We need the belly floor of a small concrete-levelling vehicle, 150 a year. Datum: ground under the rear axle; x forward, y left, z up, in mm.

- Frame posts stand on its top face at z 235.
- Two gear cases, 100 in diameter, lie across it on the axle line (x 0, z 192). Welded side plates close the floor there.
- The rear wall's inner face is at x -157; the floor ends at x 697.
- Side panels' inner faces: y ±235 back to front until x 212, ±215 at x 380, ±113 from x 441.
- Tie rods need x 566 to 630 free outside y ±50. Front posts need everything ahead of x 660 free outside y ±93.
- Electronics mounts have M8 studs at x -115 and 163, y ±110.
- The drain valve needs a 12 mm hole in 3 mm sheet.

Nothing may hang below z 120. A steering base welded on top brings 1.5 kN. Slurry gets in. A splash wall welded across the floor at x 190 keeps what comes in at the tie rods away from the electronics; that slurry leaves over the floor's front edge into the nose, which has its own drain.

The gear cases reach down to z 142, well below the belly at 235, so the floor has to dip under them and still be one tight sheet. I laser-cut it from 3 mm S235 and fold a trough straight across with four bends, which also stiffen the belly.

The trough's underside is at z 136. That leaves 3 mm under the gear cases and about 6 mm to the sloping walls. Its bottom is 72 mm wide and its mouth 182 mm. The walls slope at about 60 degrees, so the gear cases and their motors drop in from above.

The outline follows the panels inward at the waist, and is notched for the tie rods and front posts. Four 9 mm holes take the M8 studs. The 12 mm drain hole is in the middle of the trough, the lowest place, where any slurry that gets in behind the splash wall collects.

The model, in CadQuery:

```python
"""Floor. Belly plate with the trough for the rear drives."""

import cadquery as cq

SIDES = (-1, 1)  # right, left
SKIN = 2
SHEET = 3
RAIL = 20
BEAM = 40
TUBE_R = 3
CLEAR = {3: 3.4, 4: 4.5, 5: 5.5, 6: 6.6, 8: 9, 10: 11, 12: 13}
REAR_X = -160
BOX_X = 205
BOX_HALF, NOSE_HALF = 237, 115
NECK_X = 443
WAIST = [(BOX_X - 5, BOX_HALF), (BOX_X + 7, BOX_HALF), (381, 217), (NECK_X - 0.5, NOSE_HALF - 1)]
BELLY_Z = 232
SKIN_Z = 500
FLOOR_Z = BELLY_Z + SHEET
FRAME_HALF, NECK_HALF = BOX_HALF - SKIN, NOSE_HALF - SKIN
TROUGH_Z = 136
TROUGH_HALF = 36
TROUGH_TOP = 91
WINDOW_X = (566, 630)
NOTCH_Y = 50
DRAIN_HOLE = 12
WHEELBASE = 680
TRAY_MOUNTS = [(x, s * 110) for x in (-115, 163) for s in SIDES]


def beside(line, t):
    """The line t to the right of the given one."""
    ways = [(cq.Vector(*b) - cq.Vector(*a)).normalized().cross(cq.Vector(0, 0, 1)) for a, b in zip(line, line[1:])]
    shifts = [(a + b) * (t / (1 + a.dot(b))) for a, b in zip(ways[:1] + ways, ways + ways[-1:])]
    return [(p[0] + s.x, p[1] + s.y) for p, s in zip(line, shifts)]


def both_sides(half):
    """A symmetric outline from its +y half."""
    return half + [(x, -y) for x, y in half[::-1]]


def bends(*heights):
    """Picks the trough's fold edges at those heights."""
    return lambda e: abs(e.Center().x) < TROUGH_TOP + 2 * SHEET and any(abs(e.Center().z - z) < 0.01 for z in heights)


rear, post, front = REAR_X + SHEET, WHEELBASE - BEAM / 2, WHEELBASE + BEAM / 2 - TUBE_R
side = [(front, BELLY_Z), (TROUGH_TOP, BELLY_Z), (TROUGH_HALF, TROUGH_Z), (-TROUGH_HALF, TROUGH_Z), (-TROUGH_TOP, BELLY_Z), (rear, BELLY_Z)]
kink, knee, neck = beside(WAIST, SKIN)[1:]
notch = [(WINDOW_X[0], NECK_HALF), (WINDOW_X[0], NOTCH_Y), (WINDOW_X[1], NOTCH_Y), (WINDOW_X[1], NECK_HALF)]

# folded sheet, with inside and outside bend radii
sheet = (
    cq.Workplane("XZ")
    .polyline(side + beside(side, SHEET)[::-1])
    .close()
    .extrude(FRAME_HALF, both=True)
)
sheet = sheet.edges("|Y").filter(bends(BELLY_Z, TROUGH_Z + SHEET)).fillet(SHEET)
sheet = sheet.edges("|Y").filter(bends(FLOOR_Z, TROUGH_Z)).fillet(2 * SHEET)

# outline seen from above
plan = (
    cq.Workplane("XY")
    .polyline(both_sides([(rear, FRAME_HALF), (kink[0] - 1, FRAME_HALF), knee, (neck[0], NECK_HALF), *notch, (post, NECK_HALF), (post, NECK_HALF - RAIL), (front, NECK_HALF - RAIL)]))
    .close()
    .extrude(SKIN_Z)
    .edges("|Z")
    .edges(cq.selectors.BoxSelector((knee[0] - 1, -BOX_HALF, 0), (knee[0] + 1, BOX_HALF, SKIN_Z)))
    .fillet(5)
    .edges("|Z")
    .edges(cq.selectors.BoxSelector((WINDOW_X[0] - 1, -NOTCH_Y - 1, 0), (WINDOW_X[1] + 1, NOTCH_Y + 1, SKIN_Z)))
    .fillet(6)
)

floor = (
    sheet.intersect(plan)
    .copyWorkplane(cq.Workplane("XY", origin=(0, 0, FLOOR_Z)))
    .pushPoints(TRAY_MOUNTS)
    .hole(CLEAR[8], SHEET)
    .copyWorkplane(cq.Workplane("XY", origin=(0, 0, TROUGH_Z + SHEET)))
    .pushPoints([(0, 0)])
    .hole(DRAIN_HOLE, SHEET)
)

result = floor
```
